To set the swing axis to zero, a fitter drops an 8 mm pin through a reamed hole in the turret's rim. It needs a matching hole on the fixed side, and this part provides it.

Zero is the pad on the pedestal, straight below that hole, 219 mm from the swing axis. The pad is 28 mm in the radial direction and 42 mm across it. An 8 mm dowel stands 8 mm out of its middle, and two M5 threads lie 12 mm to either side, across the radius. The turning rim passes 33 mm above the pad. The turret's skirt passes 24 mm inward of the dowel.

It sees no load except a careless push on the pin. It must go back to the same place if it is ever taken off.

One reamed 8 mm bore runs right through the block. Its lower end sits on the pedestal's dowel, and its upper end takes the setting pin, so the two are in line by themselves and no second hole has to be placed. Above the dowel, 20 mm of bore remain to guide the pin.

The block is 28 mm high and ends 5 mm under the rim, close enough for the pin to cross the gap without tilting much. At 26 × 40 mm it stays on its pad and 11 mm clear of the skirt.

It is milled from 6061-T6, which reams cleanly and is strong enough for a part without load. The two M5 heads are sunk to leave 14 mm under them, so they can't touch the rim. They only hold the block down; the dowel sets its place. A step, 7 × 7 mm, runs along the outer top edge.

The model, in FreeCAD:

```python
"""Zero mark."""

import FreeCAD as App
import Part
from FreeCAD import Vector

MARK_AT, MARK_SIZE = (-219, 0), (26, 40, 28)  # zero mark under the rim
SETTING_PIN = 8
CLEARANCE = {3: 3.4, 4: 4.5, 5: 5.5, 6: 6.6, 8: 9, 10: 11, 12: 13.5}

MARK_SCREWS = [(MARK_AT[0], MARK_AT[1] + y) for y in (-12, 12)]
MARK_GRIP, MARK_STEP = 14, 7

length, width, height = MARK_SIZE

part = Part.makeBox(length, width, height, Vector(-length / 2, -width / 2, 0))
corners = [e for e in part.Edges if abs(e.CenterOfMass.z - height / 2) < 1e-6]
part = part.makeFillet(3, corners)

step = Part.makeBox(length / 2 + MARK_STEP, 2 * width, MARK_STEP + 1,
                    Vector(-length, -width, height - MARK_STEP))
part = part.cut(step)

# screws
for _, y in MARK_SCREWS:
    v = y - MARK_AT[1]
    part = part.cut(Part.makeCylinder(CLEARANCE[5] / 2, height + 2, Vector(0, v, -1)))
    part = part.cut(Part.makeCylinder(9 / 2, height - MARK_GRIP + 1, Vector(0, v, MARK_GRIP)))

# setting pin
part = part.cut(Part.makeCylinder(SETTING_PIN / 2, height + 2, Vector(0, 0, -1)))  # the pedestal's dowel stands in its lower end

result = part.removeSplitter()
Part.show(result)
```
